Middle body of a 400 W servo motor. It holds the stator, joins both end castings, and passes on some 60 W of heat and 3.8 N m.

Datum: front face on the axis; z rearward, y up, right-handed.
- Stator stack: 55.1 diameter, z 15.5 to 57.5.
- Front: spigot 53.97 × 4; four M3 screws enter 7.8 at radius 31.5, 57.5° and every 90°.
- Rear, z 72: spigot 54.97 × 4; eight M3 screws enter up to 8.3, same radius, from 57.5° and 32.5°.
- Top, y 30: cable cap 34.5 × 30 centred at z 54, its M2.5 screws entering 3 at x ±13.3, z 53.5; socket foot 12.04 × 4.44, obround, its length across, at z 63.8; M3 earth screw at x −10.3, z 62.1.
- M5 heads, 8.5 across, pass outside at radius 35, 45°.

Stay within the 60 mm square flange. IP65. 50,000 a year.

Every outside feature can run the full length, so I extrude 6063-T6, saw it, bore and tap it, and electrocoat it with the bores, threads and earth lug's seat masked. It conducts heat well, and a long bore needs no draft.

The bore is 55 for the stack. Heated by 150 K it grows 55 × 23e-6 × 150 = 0.19 mm, so the 55.1 stack drops in and is gripped on cooling. At z 15.5 the bore steps down to 54, which gives the stack a stop and the front spigot its seat.

The wall is 2.5 in the middle of each flat. The corners are cut back to 19.75 from the axis with an R5.5 root, which clears the M5 heads by about 0.5. The lobes beside these channels hold the M3 threads, 10 deep.

The cap's threads are blind, 3.7 deep. At x 13.3 the round bore leaves 5.9 of wall, so water cannot pass them. The socket slot is 12 × 4.4, a press fit for the foot. Two shallow grooves run along each side.

CAD program (FreeCAD, mm):

```python
"""Stator housing."""

from math import cos, radians, sin
import FreeCAD as App
import Part
from FreeCAD import Vector

FRAME = 60
HALF = FRAME / 2
FLANGE_T = 7.5
HOUSING_L = 72
CHANNEL, CHANNEL_R, LOBE_R = 19.75, 5.5, 1.5  # corner channels clear the mounting screws
SIDE_GROOVE_Y, SIDE_GROOVE_W, SIDE_GROOVE_FLOOR, SIDE_GROOVE_DEPTH = 12.25, 5.5, 1.2, 2.2
SCREW_CIRCLE_R = 31.5
BODY_SCREW_ANGLE = 57.5
COVER_SCREW_ANGLE = 90 - BODY_SCREW_ANGLE
BODY_THREAD_DEPTH = 10
FRONT_SPIGOT_D = 54
STATOR_D = 55
STACK_Z = 23
WIRE_SLOT_W, WIRE_SLOT_L, WIRE_SLOT_Z = 12, 4.4, 71.3
EARTH_X = 10.3
EARTH_Z = 69.6
POWER_CAP_Z = 61.5
HOLD_X, HOLD_Y, HOLD_THREAD = 13.3, -0.5, 3.7


def polar(r, angle):
    return r * cos(radians(angle)), r * sin(radians(angle))


def bore(points):
    """The room between a profile and the axis."""
    profile = [(0, points[0][1]), *points, (0, points[-1][1]), (0, points[0][1])]
    face = Part.Face(Part.makePolygon([Vector(x, 0, z) for x, z in profile]))
    return face.revolve(Vector(0, 0, 0), Vector(0, 0, 1), 360)


def upright_edges(shape):
    return [e for e in shape.Edges if e.BoundBox.ZLength > HOUSING_L - 0.01]


def grooved_body():
    wide = Part.makeBox(FRAME, 2 * CHANNEL, HOUSING_L, Vector(-HALF, -CHANNEL, 0))
    tall = Part.makeBox(2 * CHANNEL, FRAME, HOUSING_L, Vector(-CHANNEL, -HALF, 0))
    body = wide.fuse(tall).removeSplitter()
    body = body.makeFillet(CHANNEL_R, [e for e in upright_edges(body)
                                       if max(abs(e.CenterOfMass.x), abs(e.CenterOfMass.y)) < HALF - 1])
    body = body.makeFillet(LOBE_R, [e for e in upright_edges(body)
                                    if abs(abs(e.CenterOfMass.x) + abs(e.CenterOfMass.y) - HALF - CHANNEL) < 0.01])
    for side in (1, -1):
        for y in (SIDE_GROOVE_Y, -SIDE_GROOVE_Y):
            top, floor = side * HALF, side * (HALF - SIDE_GROOVE_DEPTH)
            corners = [(top, y + SIDE_GROOVE_W / 2), (floor, y + SIDE_GROOVE_FLOOR / 2),
                       (floor, y - SIDE_GROOVE_FLOOR / 2), (top, y - SIDE_GROOVE_W / 2)][::side]
            outline = Part.makePolygon([Vector(px, py, 0) for px, py in corners + corners[:1]])
            body = body.cut(Part.Face(outline).extrude(Vector(0, 0, HOUSING_L)))
    return body.makeFillet(0.8, [e for e in upright_edges(body)
                                 if abs(abs(e.CenterOfMass.x) - HALF + SIDE_GROOVE_DEPTH) < 0.01])


def drilled(places, d, depth, direction):
    """Holes that start at the places and go along the direction."""
    return [Part.makeCylinder(d / 2, depth, place, direction) for place in places]


BODY_SCREWS = [polar(SCREW_CIRCLE_R, BODY_SCREW_ANGLE + 90 * k) for k in range(4)]
COVER_SCREWS = [polar(SCREW_CIRCLE_R, COVER_SCREW_ANGLE + 90 * k) for k in range(4)]
STATOR_SEAT = STACK_Z - FLANGE_T
HOUSING_BORE = [(STATOR_D / 2 + 0.5, HOUSING_L), (STATOR_D / 2, HOUSING_L - 0.8), (STATOR_D / 2, STATOR_SEAT), (FRONT_SPIGOT_D / 2, STATOR_SEAT),
                (FRONT_SPIGOT_D / 2, 0.8), (FRONT_SPIGOT_D / 2 + 0.5, 0)]
HOLD_SCREWS = [Vector(x, HALF, POWER_CAP_Z - FLANGE_T + HOLD_Y) for x in (-HOLD_X, HOLD_X)]  # on the power cap's seat
EARTH_AT = Vector(-EARTH_X, HALF, EARTH_Z - FLANGE_T)
WIRE_SLOT_AT = Vector(0, HALF, WIRE_SLOT_Z - FLANGE_T)
TOP_WALL_THROUGH = 8
UP, DOWN, INWARD = Vector(0, 0, 1), Vector(0, 0, -1), Vector(0, -1, 0)


def wire_slot():
    r = WIRE_SLOT_L / 2
    x = WIRE_SLOT_W / 2 - r
    a, b, c, d = Vector(-x, 0, -r), Vector(x, 0, -r), Vector(x, 0, r), Vector(-x, 0, r)
    outline = Part.Wire([
        Part.LineSegment(a, b).toShape(),
        Part.Arc(b, Vector(x + r, 0, 0), c).toShape(),
        Part.LineSegment(c, d).toShape(),
        Part.Arc(d, Vector(-x - r, 0, 0), a).toShape(),
    ])
    return Part.Face(outline).extrude(INWARD * TOP_WALL_THROUGH).translated(WIRE_SLOT_AT)


part = grooved_body().cut(bore(HOUSING_BORE))
holes = drilled([Vector(x, y, 0) for x, y in BODY_SCREWS], 3, BODY_THREAD_DEPTH, UP)
holes += drilled([Vector(x, y, HOUSING_L) for x, y in BODY_SCREWS + COVER_SCREWS], 3, BODY_THREAD_DEPTH, DOWN)
holes += drilled(HOLD_SCREWS, 2.5, HOLD_THREAD, INWARD)  # blind: they lie outside the gasket
holes += drilled([EARTH_AT], 3, TOP_WALL_THROUGH, INWARD)
holes.append(wire_slot())
for hole in holes:
    part = part.cut(hole)

result = part
Part.show(result)
```
